- Joins a cylinder's rod to its ball nut inside a 35 mm bore, and carries guides and magnet. Datum: its front face.
- Rod: 21.9 mm, entering 4 mm to its shoulder, then M20 x 1, 12 long. It is tightened with 30 N m.
- Ball nut: M20 x 1 nose 10 long, body 26 x 40. Its 2 mm grease hole is 18 behind the body's front shoulder, at any angle.
- Two guide shoes, 40 x 7.7 x 6.2 with round ends, run in side grooves; their outer faces lie 20.7 from the axis. Each has two 1 mm grease holes through it, 13 either side of its middle.
- Split guide band 10 wide, 31.8 inside. Ring magnet in two halves, 33 x 27 x 5, near the front, kept off the rubber buffers that the end faces strike.
- Grease comes from a gun's needle below, and must reach nut and shoes.
- The rod's bore must breathe.
- Peak 2,800 N and 2.5 N m.
- 300 a year.

Rod and nut must run true to each other, so one M20 x 1 thread, cut in one set-up, takes both. The piston is turned and milled from 6061-T6.

Its length adds up from the neighbours: 4 of pilot, 12 of rod thread, a 2 mm gap, 10 of nut nose and 40 of nut body make 68 mm. A 2 mm hole in the gap vents the rod. A set screw at 31 locks the nut.

The outside is 34 mm. The magnet's groove starts 4.9 mm behind the front face, so aluminium meets the buffer. Shoe pockets go down to 14.5 mm from the axis, leaving 0.9 mm over the nut's grease groove, and are 0.1 mm tight to grip the shoes.

A ring groove round the nut at 46 brings grease to its hole at any angle, and cross holes feed the shoes. The needle seats in a cone. Spanner flats, 30 mm across, take the tightening torque, so the shoes don't.

CAD program (build123d, mm):

```python
"""Piston."""

import math
from build123d import *

LEAD_IN = 0.5
DRILL_POINT = 140
BORE = 35  # drawn to H10
GUIDE_W, GUIDE_TOP = 8, 21
ROD_D = 22
ROD_THREAD_D, ROD_THREAD_L, ROD_PILOT_L = 20, 12, 4
PISTON_D, PISTON_L = 34, 68
PISTON_AF, PISTON_FLAT_AT, PISTON_FLAT_L = 30, 20, 14  # spanner flats
MAGNET_BORE = 27
MAGNET_L = 5
MAGNET_AT = 5
BAND_T = 1.5
BAND_L = 10
BAND_AT = 55
BAND_PLAY = 0.2
SLIDE_PLAY = 0.3  # on extruded and drawn faces
SHOE_L, SHOE_AT, SHOE_FLOOR = 40, 33, 14.5  # each flank bears on 3 x 32: 0.7 MPa at the peak 2.5 N m, greased
LOCK_AT, LOCK_D = 31, 4
GREASE_AT, GREASE_D, GREASE_MOUTH, GREASE_GROOVE = 46, 2, 4, 0.5
VENT_D = 2
NUT_D, NUT_L, NUT_NOSE_L = 26, 40, 10  # the nose's ten turns in the piston bear 39 kN
SHOE_W = GUIDE_W - SLIDE_PLAY
SHOE_H = GUIDE_TOP - SLIDE_PLAY - SHOE_FLOOR
POCKET_W, POCKET_L = SHOE_W - 0.1, SHOE_L - 0.1
BAND_D = BORE - BAND_PLAY
BAND_GROOVE_D = BAND_D - 2 * BAND_T
VENT_AT = (ROD_PILOT_L + ROD_THREAD_L + PISTON_L - NUT_L - NUT_NOSE_L) / 2


def chamfered(contour):
    """A contour's corners as (x, diameter), with its chamfers drawn out."""
    out = []
    for k, (x, d, *size) in enumerate(contour):
        if not size:
            out.append((x, d))
            continue
        for other in (contour[k - 1], contour[(k + 1) % len(contour)]):
            dx, dr = other[0] - x, (other[1] - d) / 2
            step = size[0] / math.hypot(dx, dr)
            out.append((x + dx * step, d + 2 * dr * step))
    return out


def half_section(outside, inside=None):
    """The face that is revolved about X; both contours run toward +X."""
    inside = inside or [(outside[0][0], 0), (outside[-1][0], 0)]
    corners = [(x, d / 2) for x, d in chamfered(outside + inside[::-1])]
    return Face(Wire.make_polygon(corners[::-1]))


def ring_section(x0, x1, d, bore=0, edge=0):
    size = (edge,) if edge else ()
    return half_section([(x0, d, *size), (x1, d, *size)], [(x0, bore), (x1, bore)])


def drilling(at, way, steps, mouth=0):
    """The room of a hole from `at` along `way`: steps of (diameter, depth), a drill's point and a chamfered mouth."""
    contour, top = [], 0
    for d, depth in steps:
        contour += [(top, d), (depth, d)]
        top = depth
    if mouth:
        contour[:1] = [(0, steps[0][0] + 2 * mouth), (mouth, steps[0][0])]
    point = steps[-1][0] / 2 / math.tan(math.radians(DRILL_POINT / 2))
    face = Face(Wire.make_polygon([(0, 0, 0), *[(d / 2, 0, z) for z, d in contour], (0, 0, top + point)]))
    return Plane(at, z_dir=way) * Solid.revolve(face, 360, Axis.Z)


NUT_POCKET_D, NUT_POCKET_AT = NUT_D + 0.2, PISTON_L - NUT_L
MAGNET_GROOVE, MAGNET_SEAT_D = (MAGNET_AT - 0.1, MAGNET_AT + MAGNET_L + 0.1), MAGNET_BORE - 0.1
PISTON_OUTSIDE = [(0, PISTON_D, LEAD_IN), (PISTON_L, PISTON_D, LEAD_IN)]
PISTON_INSIDE = [(0, ROD_D, LEAD_IN), (ROD_PILOT_L, ROD_D), (ROD_PILOT_L, ROD_THREAD_D), (NUT_POCKET_AT, ROD_THREAD_D), (NUT_POCKET_AT, NUT_POCKET_D), (PISTON_L, NUT_POCKET_D, LEAD_IN)]
BAND_GROOVE = (BAND_AT - 0.1, BAND_AT + BAND_L + 0.1)
GREASE_RING, GREASE_RING_D = (GREASE_AT - 2, GREASE_AT + 2), NUT_POCKET_D + 2 * GREASE_GROOVE

with BuildPart() as piston:
    revolve(half_section(PISTON_OUTSIDE, PISTON_INSIDE), Axis.X)
    revolve([ring_section(*MAGNET_GROOVE, BORE, MAGNET_SEAT_D), ring_section(*BAND_GROOVE, BORE, BAND_GROOVE_D)], Axis.X, mode=Mode.SUBTRACT)
    with BuildSketch(Plane.XZ.offset(SHOE_FLOOR), Plane.XZ.offset(-SHOE_FLOOR - SHOE_H)):
        with Locations((SHOE_AT, 0)):
            SlotOverall(POCKET_L, POCKET_W)
    extrude(amount=SHOE_H, mode=Mode.SUBTRACT)
    with Locations(*[(PISTON_FLAT_AT, 0, way * (PISTON_AF + PISTON_D) / 2) for way in (1, -1)]):  # spanner flats
        Box(PISTON_FLAT_L, PISTON_D, PISTON_D, mode=Mode.SUBTRACT)
    with BuildSketch():  # the nut's set screw, and the vent of the rod's bore
        with Locations((LOCK_AT, 0)):
            Circle(LOCK_D / 2)
        with Locations((VENT_AT, 0)):
            Circle(VENT_D / 2)
    extrude(amount=PISTON_D, mode=Mode.SUBTRACT)
    # The gun's needle seats in the cone; the groove takes the grease to the nut's hole at whatever angle its thread leaves it, and bleeds some through each shoe.
    revolve(ring_section(*GREASE_RING, GREASE_RING_D), Axis.X, mode=Mode.SUBTRACT)
    add(drilling((GREASE_AT, 0, -PISTON_D / 2), (0, 0, 1), [(GREASE_D, PISTON_D / 2)], (GREASE_MOUTH - GREASE_D) / 2), mode=Mode.SUBTRACT)
    with Locations(Plane((GREASE_AT, 0, 0), z_dir=(0, 1, 0))):
        Cylinder(GREASE_D / 2, PISTON_D, mode=Mode.SUBTRACT)

result = piston.part
```
